- The lifting platform of a tote robot: it carries a 600 x 400 mm tote of up to 40 kg. 1,500 a year.
- Datum: the plate's centre; x across, y forward.
- Two clevises below, centred at x ±100, y -212, each with M5 threads 19.5 mm to either side in x and 14 in y.
- Two roller tracks below at x ±104, with M5 threads at y 63 and 215.
- Two tote locators on top at x 0, y ±210, each held by one M4 screw from above.
- A thin rubber mat is bonded on top, so nothing else may stand proud there.
- The plate turns with the robot and must stay within a 640 mm circle.
- It should be light, as it is lifted every time.

Leaving out the tracks' own stiffness, the longest span is 427 mm, from the clevises to the tracks' front screws. If 40 kg bore across the middle of that span, 6 mm of aluminium would see 392 x 427 / 4 / 1,680 = 25 MPa and sag less than 2 mm. So a flat 6 mm plate of 6061-T6 needs no ribs. It is laser cut, then drilled in a jig.

At 600 mm it supports the tote's full length. At 280 mm wide it leaves about 15 mm of metal outside the outermost screw heads. A rectangle of that size would reach √(140² + 300²) = 331 mm from the centre, outside the circle. Bowed ends and 20 mm corners keep it inside.

The twelve M5 holes are countersunk, so the mat lies flat. The locators' M4 threads go right through, and their screws use about 4 of the 6 mm.

CAD program (OpenSCAD, mm):

```openscad
// Plate.

$fn = 96;

PIVOT_Y = -212;
PLATE_T = 6;
BOSS_W = 20;
GAP = 1.2;
LANE = [for (k = [0:2]) 100 + k * (BOSS_W + GAP)];  // x of the planes in which the lift's arms move, under the plate; the clevises are centred on the first
INSIDE = [for (x = LANE) x - BOSS_W / 2];
PLATE_W = 280;
PLATE_L = 600;
PLATE_CORNER_Y = 236;
PLATE_R = 20;
LOCATOR_Y = 210;
LOCATOR_D = 4;
CLEVIS_SCREWS = [for (x = [-19.5, 19.5], y = [-14, 14]) [x, y]];
TRACK_T = 12;
TRACK_SCREWS = [63, 215];
SCREW_D = 5;
CLEAR = 5.5;
SUNK_HEAD = 2.24;  // ISO 10642: the head's diameter over the thread's
eps = 0.5;

TRACK_X = INSIDE[1] - GAP - TRACK_T;
PLATE_SCREWS = [
    for (s = [1, -1], p = CLEVIS_SCREWS) [s * LANE[0] + p[0], PIVOT_Y + p[1]],
    for (s = [1, -1], y = TRACK_SCREWS) [s * (TRACK_X + TRACK_T / 2), y]
];

// A countersunk hole that a screw passes, down from the plate's top.
module clearance() {
    sink = SUNK_HEAD * SCREW_D;
    depth = sink / 2 - CLEAR / 4;
    translate([0, 0, -eps])
        cylinder(d = CLEAR, h = PLATE_T + 2 * eps);
    translate([0, 0, PLATE_T - depth])
        cylinder(r1 = CLEAR / 4, r2 = sink / 2 + eps, h = depth + eps);
}

module tapped_through() {
    translate([0, 0, -eps])
        cylinder(d = LOCATOR_D, h = PLATE_T + 2 * eps);
}

function on_arc(x, y, r, a) = [x + r * cos(a), y + r * sin(a)];

// A plan with straight sides, bowed ends and round corners.
module outline(half_w, apex, corner_y, r) {
    corner_x = half_w - r;
    // The end's arc is concentric with the one through the two corner centres.
    sag = apex - r - corner_y;
    radius = (corner_x * corner_x + sag * sag) / (2 * sag);
    centre = apex - r - radius;
    swing = atan2(corner_y - centre, corner_x);
    corner_steps = 24;
    end_steps = 96;
    end = [
        for (i = [0:corner_steps])
            on_arc(corner_x, corner_y, r, swing * i / corner_steps),
        for (i = [1:end_steps - 1])
            on_arc(0, centre, radius + r, swing + (180 - 2 * swing) * i / end_steps),
        for (i = [0:corner_steps])
            on_arc(-corner_x, corner_y, r, 180 - swing + swing * i / corner_steps)
    ];
    polygon([for (s = [1, -1], p = end) s * p]);
}

module plate_plan() {
    outline(PLATE_W / 2, PLATE_L / 2, PLATE_CORNER_Y, PLATE_R);
}

difference() {
    linear_extrude(PLATE_T) plate_plan();
    for (p = PLATE_SCREWS)
        translate(p) clearance();
    for (s = [1, -1])
        translate([0, s * LOCATOR_Y]) tapped_through();
}
```
